Design the No. 2 cross driver (ISO 8764) of a pocket bicycle tool, for small screws turned by hand. It folds about a 5.9 mm sleeve, held by friction between 12 mm steel washers that leave it at most 4.7 mm of width, and the handle into which it folds ends 63 mm from the sleeve's axis. A hundred thousand a year are needed, proof against rain, from a shop that can bend wire only before its end is shaped.

A 4.5 mm round wire fits the 4.7 mm width and makes shank and eye in one piece. The eye is curled through 275 degrees with a 6.1 mm bore, so it turns on the sleeve with 0.2 mm of play.

The tip is shaped on the bent part. It is first turned to a cone of 26.5 degrees to the axis, ending in a 2.3 mm point. Four flutes are then milled in one holding, which keeps the wings square to each other. The wings are 0.6 mm thick at the point.

The flutes rise at 5.75 degrees for 4 mm, then run out at 40 degrees within another 1.4 mm, so the shank is soon back to full section. Their roots are rounded by 0.8 mm, because a sharp corner would start a crack in hardened steel.

The material is 42CrMo4, hardened and nickel plated. The tip is 48 mm from the pivot.

The part in FreeCAD (millimetres):

```python
"""Cross driver."""

import FreeCAD as App
import Part
from FreeCAD import Vector
from math import radians, sqrt, tan

PIVOT_HOLE = 6
EYE_PLAY, CURL = 0.1, 275
DRIVER_D = 4.5
CROSS_L = 48
POINT_D, POINT_ANGLE, WING_T, ROOT_R = 2.3, 26.5, 0.6, 0.8  # ISO 8764, PH2
ROOT_SLOPES = [(4, 5.75), (1.4, 40)]  # length and angle of its flutes, then of their run-out


def eye_radius(depth):
    """Centre line of a wire of that depth, curled round the pivot."""
    return (PIVOT_HOLE + EYE_PLAY + depth) / 2


def make_curled_wire(d, length):
    circle = Part.makeCircle(d / 2, Vector(0, 0, eye_radius(d)), Vector(1, 0, 0))
    section = Part.Face(Part.Wire([circle]))
    shank = section.extrude(Vector(length, 0, 0))
    eye = section.revolve(Vector(0, 0, 0), Vector(0, -1, 0), CURL)
    return shank.fuse(eye)


def flute_corners():
    """The cross tip's flutes as (depth, half a wing's thickness): at the tip, where the run-out starts, and where it ends."""
    rows = [(0, WING_T / 2)]
    for length, angle in ROOT_SLOPES:
        rows.append((rows[-1][0] + length, rows[-1][1] + length * tan(radians(angle)) / sqrt(2)))
    return rows


r, rise = eye_radius(DRIVER_D), DRIVER_D * tan(radians(POINT_ANGLE))

# A square with its root corner, at the origin, rounded
middle = ROOT_R * (1 - 1 / sqrt(2))
root = Part.Arc(Vector(0, 0, ROOT_R), Vector(0, middle, middle), Vector(0, ROOT_R, 0)).toShape()
sides = Part.makePolygon([
    Vector(0, ROOT_R, 0),
    Vector(0, DRIVER_D, 0),
    Vector(0, DRIVER_D, DRIVER_D),
    Vector(0, 0, DRIVER_D),
    Vector(0, 0, ROOT_R),
])
section = Part.Wire([root] + sides.Edges)
sections = [
    section.translated(Vector(CROSS_L - depth, half, r + half))
    for depth, half in flute_corners()
]
flute = Part.makeLoft(sections, True, True)

profile = Part.makePolygon([
    Vector(CROSS_L, 0, r + POINT_D / 2),
    Vector(CROSS_L, 0, r + POINT_D / 2 + rise),
    Vector(CROSS_L - DRIVER_D, 0, r + POINT_D / 2 + rise),
    Vector(CROSS_L, 0, r + POINT_D / 2),
])
point = Part.Face(profile).revolve(Vector(CROSS_L, 0, r), Vector(1, 0, 0), 360)

driver = make_curled_wire(DRIVER_D, CROSS_L).cut(point)
for k in range(4):
    driver = driver.cut(flute.rotated(Vector(0, 0, r), Vector(1, 0, 0), 90 * k))

result = driver.removeSplitter()
Part.show(result)
```
